This piece closes the body of a telescoping, battery-powered bar and houses its control board. Datum: bar centre, X along it, parting at z = 0, this half at +Z.

- Lower half: hexagon 160 long, 36 across flats, corners R2, flats facing ±Y.
- Two servos, the second turned 180° about Z. First: axis y = 7.5, eye at x = 72, housing 15 high from x = 30.5 to 67.5 and out to y = 18 beyond x = 39.2, 12 square tube, 15 square end cap at x = −67.5 to −75.5. Thrust 116 N toward the eye, shared with the lower half.
- Through each eye a bushing that stands on the lower half, with a 7 mm flange, top at z = 5.5, clamped by an M2 countersunk screw, head top at z = 12.9.
- Board 36.6 × 20.3 × 1.6, centred at x = −7; solder rows 17.78 apart, joints 1 mm deep.
- Cover 62 × 32, seat z = 10.1; knurled M2 heat-set insert for a 3 mm hole, 3 long, mouth at x = 26.5, z = 14.3.
- 1 mm power leads pass up into the board's bay.
- 30 a year, dry rooms.

Two screws close the whole body, so they must clamp something solid. A post 7.8 mm wide stands over each servo eye, bears on the flange at z = 5.5 and runs into the end wall. Its inner face, at x = 67.6, also takes part of the thrust, 0.1 mm behind the housing. The screw heads sink into 4.6 mm wells.

The material is PLA, printed on the parting face, which keeps the thrust faces and screw holes upright and the layers along the bar. The roof, the bay floor, the tops of the windows and of the end-cap notches, and the undersides of the posts need support. Clear it fully from the posts, which bear on the flanges, from the floor, which passes 0.2 mm over the tubes, and from the windows and notches, which pass 0.15 mm over the housings and end caps. Shell walls are 1.6 mm, with windows where the housings reach the skin.

The board rests on two rails, 1 mm high, between its rows of pads. That leaves solder joints 1 mm deep no clearance from the floor: trim them to 0.8 mm before the board goes in. Four corner stops hold it with 0.2 mm of play. A 7 mm square boss takes the cover's insert in a hole 4 mm deep, 1 mm more than the insert. Notches at two corners of the bay let the power leads up.

The part in build123d (millimetres):

```python
"""Controller half."""

import math
from build123d import *

SEAT_PLAY = 0.15
SLIDE_PLAY = 0.2
FREE_PLAY = 0.3
LEAD_IN = 0.4
SCREW_HEAD_D = 4.48
LONG_SCREW = 20
SCREW_HOLE_D, SCREW_WELL_D = 2.4, 4.6
INSERT_D, INSERT_LENGTH, INSERT_HOLE_DEPTH = 3.0, 3, 4
EYE_WIDTH = 8
HOUSING_BACK = 4.5
HOUSING_STEP = 32.8
HOUSING_SIZE = 15
TUBE_SIZE = 12
SERVO_PLAY = 0.1
BODY_LENGTH, BODY_FLATS, BODY_CORNER_R = 160, 36, 2
WALL, END_WALL = 1.6, 2.4
ROD_OFFSET = 7.5
BODY_END = BODY_LENGTH / 2
ROOF_ANGLE = 30
ROOF_SLOPE, ROOF_COS = math.tan(math.radians(ROOF_ANGLE)), math.cos(math.radians(ROOF_ANGLE))
RIDGE = BODY_FLATS / 2 / ROOF_COS
EYE_X = 72
THRUST_GAP = 0.1  # less than the eye's play on its screw
THRUST_X = EYE_X - HOUSING_BACK + THRUST_GAP
CRADLE_LENGTH, CRADLE_CHEEK = BODY_END - THRUST_X, 2.2  # this half holds the end cap at its top and two sides
POST_WIDTH = 7.8
FLOOR_LENGTH = 60
FLOOR_BACK, FLOOR_FACE = TUBE_SIZE / 2 + SLIDE_PLAY, HOUSING_SIZE / 2
LEDGE_Y = 14
WIRE_WAY_LENGTH, WIRE_WAY_WIDTH = 9, 3.2
BUSHING_FLANGE = 1.5
BUSHING_LENGTH = EYE_WIDTH + SERVO_PLAY  # the screw clamps the bushing and leaves the eye free
EYE_SEAT = BUSHING_LENGTH - EYE_WIDTH / 2
COVER_LENGTH = 62
COVER_BOSS = 7
CONTROLLER_COVER_WIDTH, CONTROLLER_SEAT = 32, 10.1
CONTROLLER_SCREW_X, CONTROLLER_BOSS_TOP = 26.5, 14.3
RIB = 1.4
PHOTON_LENGTH, PHOTON_WIDTH, PHOTON_BOARD, PHOTON_X = 36.6, 20.3, 1.6, -7
PHOTON_STANDOFF = 1  # room for the solder joints
PAD_ROWS = 17.78
ENDS = [Location(), Rot(0, 0, 180)]
ON_FLOOR = (Align.CENTER, Align.CENTER, Align.MIN)
UNDER = (Align.CENTER, Align.CENTER, Align.MAX)
SERVO = Pos(-EYE_X, -ROD_OFFSET, 0)
EYE_INSERTS = [end * SERVO * Pos(0, 0, -EYE_SEAT) for end in ENDS]
BODY_SCREWS = [insert * Pos(0, 0, LONG_SCREW - INSERT_LENGTH) for insert in EYE_INSERTS]
CONTROLLER_INSERT = Pos(CONTROLLER_SCREW_X, 0, CONTROLLER_BOSS_TOP)
PHOTON = Pos(PHOTON_X, 0, FLOOR_FACE + PHOTON_STANDOFF)


def hexagon(inset=0.0):
    """The body's section, so far inside its skin."""
    with BuildSketch(mode=Mode.PRIVATE) as section:
        RegularPolygon(BODY_FLATS / 2 - inset, 6, major_radius=False, rotation=ROOF_ANGLE)
        if inset < BODY_CORNER_R:
            fillet(section.vertices(), BODY_CORNER_R - inset)
    return section.sketch


def prism(inset=0.0, length=BODY_LENGTH):
    return Solid.extrude(Plane.YZ.offset(-length / 2) * hexagon(inset).face(), (length, 0, 0))


def cover_room(width, seat, play=0.0):
    """The section above a cover's seat, so wide at the skin, its sides square to the roof."""
    with BuildSketch(mode=Mode.PRIVATE) as room:
        skin = RIDGE - width / 2 * ROOF_SLOPE
        low, high = (width / 2 + play + (z - skin) * ROOF_SLOPE for z in (seat, RIDGE))
        Polygon((-low, seat), (low, seat), (high, RIDGE), (-high, RIDGE), align=None)
    return room.sketch


def insert_hole(depth=INSERT_HOLE_DEPTH):
    """The hole for a heat-set insert, with a lead-in at its mouth on z = 0."""
    with BuildPart(mode=Mode.PRIVATE) as hole:
        Cylinder(INSERT_D / 2, depth, align=UNDER)
        Cone(INSERT_D / 2, INSERT_D / 2 + FREE_PLAY, FREE_PLAY, align=UNDER)
    return hole.part


def screw_well():
    """The room for a sunk M2 screw whose head lies at z = 0."""
    with BuildPart(mode=Mode.PRIVATE) as well:
        with BuildSketch(Plane.XZ):
            Polygon((0, -LONG_SCREW), (SCREW_HOLE_D / 2, -LONG_SCREW), (SCREW_HOLE_D / 2, (SCREW_HOLE_D - SCREW_HEAD_D) / 2),
                    (SCREW_WELL_D / 2, (SCREW_WELL_D - SCREW_HEAD_D) / 2), (SCREW_WELL_D / 2, RIDGE), (0, RIDGE), align=None)
        revolve(axis=Axis.Z)
    return well.part


def trough(cover_width, seat):
    """What both body halves share, lying above the parting plane: shell, servo seats and a bay for a cover."""
    with BuildPart(mode=Mode.PRIVATE) as half:
        add(prism())
        chamfer(half.edges().group_by(Axis.X)[0] + half.edges().group_by(Axis.X)[-1], SLIDE_PLAY)
        add(prism(WALL, BODY_LENGTH - 2 * END_WALL), mode=Mode.SUBTRACT)
        split(bisect_by=Plane.XY)
        with BuildPart():  # bay floor, cover ledges and the cradles of the servos' end caps
            with Locations((0, 0, FLOOR_BACK)):
                Box(FLOOR_LENGTH, BODY_FLATS, seat - FLOOR_BACK, align=ON_FLOOR)
            with Locations((0, 0, FLOOR_FACE)):
                Box(FLOOR_LENGTH, 2 * LEDGE_Y, RIDGE, align=ON_FLOOR, mode=Mode.SUBTRACT)
            with Locations(*ENDS), Locations((BODY_END - CRADLE_LENGTH / 2, -ROD_OFFSET, 0)):
                Box(CRADLE_LENGTH, HOUSING_SIZE + 2 * CRADLE_CHEEK, RIDGE, align=ON_FLOOR)
            add(prism(WALL / 2), mode=Mode.INTERSECT)
        extrude(Plane.YZ * cover_room(cover_width, seat, FREE_PLAY), COVER_LENGTH / 2 + FREE_PLAY, both=True, mode=Mode.SUBTRACT)
        with Locations(*ENDS):
            with Locations((BODY_END, -ROD_OFFSET, 0)):  # notch for one servo's end cap
                Box(2 * CRADLE_LENGTH, HOUSING_SIZE + 2 * SEAT_PLAY, HOUSING_SIZE + 2 * SEAT_PLAY, mode=Mode.SUBTRACT)
            with Locations((EYE_X - (HOUSING_BACK + HOUSING_STEP) / 2, BODY_FLATS / 2, 0)):  # window for the other's motor housing
                Box(HOUSING_STEP - HOUSING_BACK + 2 * SLIDE_PLAY, 4 * WALL, HOUSING_SIZE + 2 * SEAT_PLAY, mode=Mode.SUBTRACT)
        parting = half.edges().group_by(Axis.Z)[0]
        chamfer([e for e in parting.filter_by(Axis.Y) if abs(e.length - WALL) < 0.01]
                + [e for e in parting.filter_by(Axis.X) if abs(e.length - CRADLE_LENGTH) < 0.01], LEAD_IN)
    return half.part


def thrust_block(face, width, length):
    """A block from the flange on a servo's eye up to the roof. Its chamfer guides it down behind the motor housing, which bears on its inner face."""
    with BuildPart(mode=Mode.PRIVATE) as block:
        with Locations((THRUST_X, ROD_OFFSET, face)):
            Box(length, width, RIDGE, align=(Align.MIN, Align.CENTER, Align.MIN))
        chamfer(block.edges().group_by(Axis.Z)[0].sort_by(Axis.X)[0], LEAD_IN)
        add(prism(WALL / 2), mode=Mode.INTERSECT)
    return block.part


with BuildPart() as half:
    add(trough(CONTROLLER_COVER_WIDTH, CONTROLLER_SEAT))
    with Locations(*ENDS):  # posts that bear on the bushings and reach the end walls
        add(thrust_block(EYE_WIDTH / 2 + BUSHING_FLANGE, POST_WIDTH, BODY_END - WALL - THRUST_X))
    with Locations(*BODY_SCREWS):
        add(screw_well(), mode=Mode.SUBTRACT)
    with Locations((CONTROLLER_SCREW_X, 0, FLOOR_FACE)):  # boss for the cover's insert
        Box(COVER_BOSS, COVER_BOSS, CONTROLLER_BOSS_TOP - FLOOR_FACE, align=ON_FLOOR)
    with Locations(CONTROLLER_INSERT):
        add(insert_hole(), mode=Mode.SUBTRACT)
    floor = Plane(PHOTON).offset(-PHOTON_STANDOFF)
    with BuildSketch(floor):  # corner stops round the controller
        length, width = PHOTON_LENGTH + 2 * SLIDE_PLAY, PHOTON_WIDTH + 2 * SLIDE_PLAY
        Rectangle(length + 2 * RIB, width + 2 * RIB)
        Rectangle(length, width, mode=Mode.SUBTRACT)
        Rectangle(length - 4 * RIB, BODY_FLATS, mode=Mode.SUBTRACT)
        Rectangle(FLOOR_LENGTH, width - 4 * RIB, mode=Mode.SUBTRACT)
    extrude(amount=PHOTON_STANDOFF + PHOTON_BOARD)
    with BuildSketch(floor), GridLocations(1, PAD_ROWS / 2, 1, 2):  # rails under it, between its rows of pads
        Rectangle(PHOTON_LENGTH, 2 * RIB)
    extrude(amount=PHOTON_STANDOFF)
    with Locations(*ENDS), Locations((FLOOR_LENGTH / 2, BODY_FLATS / 2 - WALL, 0)):  # ways for the power leads
        Box(WIRE_WAY_LENGTH, WIRE_WAY_WIDTH, CONTROLLER_SEAT, align=(Align.MAX, Align.MAX, Align.MIN), mode=Mode.SUBTRACT)

result = half.part
```
